On top of a round household robot, a flat panel closes the shell and frames a push button and a removable cover. Measure from the robot's axis and from the shell's seat, which runs outward from radius 87 mm inside a rim 2 mm high. The shell offers four 5.8 mm sockets at radius 88.3 (54, 126, 234 and 306°, front at 270°), with floors 6.5 mm below the seat and 2.6 mm tapping screws from below. The cover is 68.6 mm wide with 20.5 mm corners; it starts 4.3 mm ahead of the axis and runs to the rear, where it ends on radius 92.4. The button's frame, 36 by 16 mm with round ends, sits 62 mm ahead of the axis and has a flange 38 by 19 by 1.4 mm under the panel. A rubber boot, 40.4 by 20.4 mm inside, must hang on below, its floor 3.6 mm under the seat. The panel sees handling and splashes; 200,000 a year.

The panel is seen from above and carries all its fixings below, so I mould it in ABS, 2 mm thick, with the polished cavity on top. Its top is then level with the shell's rim. The radius of 92.4 mm continues the cover's rear edge, and the upper edge is rounded by 0.6 mm.

The cover's opening runs out through the rear edge, with a 0.3 mm seam at the front and both sides. The button's opening leaves 0.15 mm a side and has a 0.9 mm bevel.

Four 5.5 mm bosses reach 6.5 mm down into the shell's sockets. They locate the disc and take the screws from below, so none shows.

Round the button a collar, 1.2 mm thick and 3.6 mm deep, does two jobs. Inside, it centres the frame's flange while the cement sets. Outside, at 41.7 by 21.7 mm, it stretches the boot by about 4%, which holds it without a clamp.

CAD program (CadQuery, mm):

```python
"""Top disc. Z is the height over the floor, where the shell's seat lies at 56; the front looks toward -y."""

import math
import cadquery as cq

WALL, RIB, DRAFT, LEAST_DRAFT = 2, 1.2, 1, 0.6
LEAD = 0.3  # lead-in of bores and spigots
PLAY = 0.15  # a side, between mouldings
BOSS_D = 5.5
PILOT_D = 2.05
TOP_Z = 58
LEDGE_Z = TOP_Z - WALL
CUP_Z = 49.5
DISC_SCREW_R, DISC_SCREW_ANGLES = 88.3, (54, 126, 234, 306)
DISC_R, DISC_EDGE, SEAM = 92.4, 0.6, 0.3
COVER_W = 68.6
COVER_FRONT = -4.3
COVER_CORNER = 20.5
BUTTON_Y = -62
SURROUND_L = 36
SURROUND_W = 16
BUTTON_BEVEL = 0.9
SURROUND_FLANGE = 1.5
BOOT_Z = 52.4


def polar(radius, angle):
    return radius * math.cos(math.radians(angle)), radius * math.sin(math.radians(angle))


def lean(height, draft=DRAFT):
    return abs(height) * math.tan(math.radians(draft))


DISC_SCREWS = [polar(DISC_SCREW_R, a) for a in DISC_SCREW_ANGLES]


def turned(*corners):
    """A body of revolution about Z, from the corners (r, z) of its section."""
    return cq.Workplane("XZ").polyline(corners).close().revolve(360, (0, 0, 0), (0, 1, 0))


def post(d, root, tip, draft=DRAFT):
    """A round post, d across at its chamfered tip."""
    back = math.copysign(LEAD, root - tip)
    return turned((0, root), (d / 2 + lean(tip - root, draft), root), (d / 2, tip + back), (d / 2 - LEAD, tip), (0, tip))


def bore(d, mouth, end, draft=0):
    """A cored hole with a lead-in at its mouth, d across at its far end."""
    wide = d / 2 + lean(end - mouth, draft)
    return turned((0, mouth), (wide + LEAD, mouth), (wide, mouth + math.copysign(LEAD, end - mouth)), (d / 2, end), (0, end))


def pilot(mouth, end, d=PILOT_D):
    """The hole for a tapping screw: d across at half its depth, with just the draft that frees its core pin."""
    return bore(d - lean(end - mouth, LEAST_DRAFT), mouth, end, LEAST_DRAFT)


def boot_seat(plane, inset):
    """Plan of the collar for the button's boot, drawn on a workplane."""
    grow = SURROUND_FLANGE + PLAY + RIB - inset
    return plane.slot2D(SURROUND_L + 2 * grow, SURROUND_W + 2 * grow)


disc = (
    cq.Workplane("XY", origin=(0, 0, LEDGE_Z))
    .circle(DISC_R)
    .extrude(WALL)
    .faces(">Z")
    .edges()
    .fillet(DISC_EDGE)
)
button_hole = (
    cq.Workplane("XY", origin=(0, BUTTON_Y, LEDGE_Z))
    .slot2D(SURROUND_L + SEAM, SURROUND_W + SEAM)
    .extrude(WALL)
)
disc = (
    disc.cut(button_hole)
    .faces(">Z")
    .edges()
    .filter(lambda e: e.Center().y < BUTTON_Y / 2)
    .chamfer(BUTTON_BEVEL)
)

# Plan of the mist cover, before the disc's circle trims its rear end
cover = (
    cq.Workplane("XY", origin=(0, COVER_FRONT + DISC_R, 0))
    .rect(COVER_W + 2 * SEAM, 2 * DISC_R + 2 * SEAM)
    .extrude(TOP_Z)
    .edges("|Z")
    .fillet(COVER_CORNER + SEAM)
)
disc = disc.cut(cover)

# Bosses for the shell, and a collar for the button's boot
boss = post(BOSS_D, LEDGE_Z, CUP_Z)
screw_hole = pilot(CUP_Z, LEDGE_Z + 0.4)
for x, y in DISC_SCREWS:
    disc = disc.union(boss.translate((x, y, 0))).cut(screw_hole.translate((x, y, 0)))

collar_h = LEDGE_Z - BOOT_Z
collar = boot_seat(
    cq.Workplane("XY", origin=(0, BUTTON_Y, LEDGE_Z)).workplane(invert=True), 0
).extrude(collar_h, taper=DRAFT)
collar_core = boot_seat(
    cq.Workplane("XY", origin=(0, BUTTON_Y, BOOT_Z)), RIB - lean(collar_h)
).extrude(collar_h, taper=DRAFT)
disc = disc.union(collar.cut(collar_core))

result = disc
```
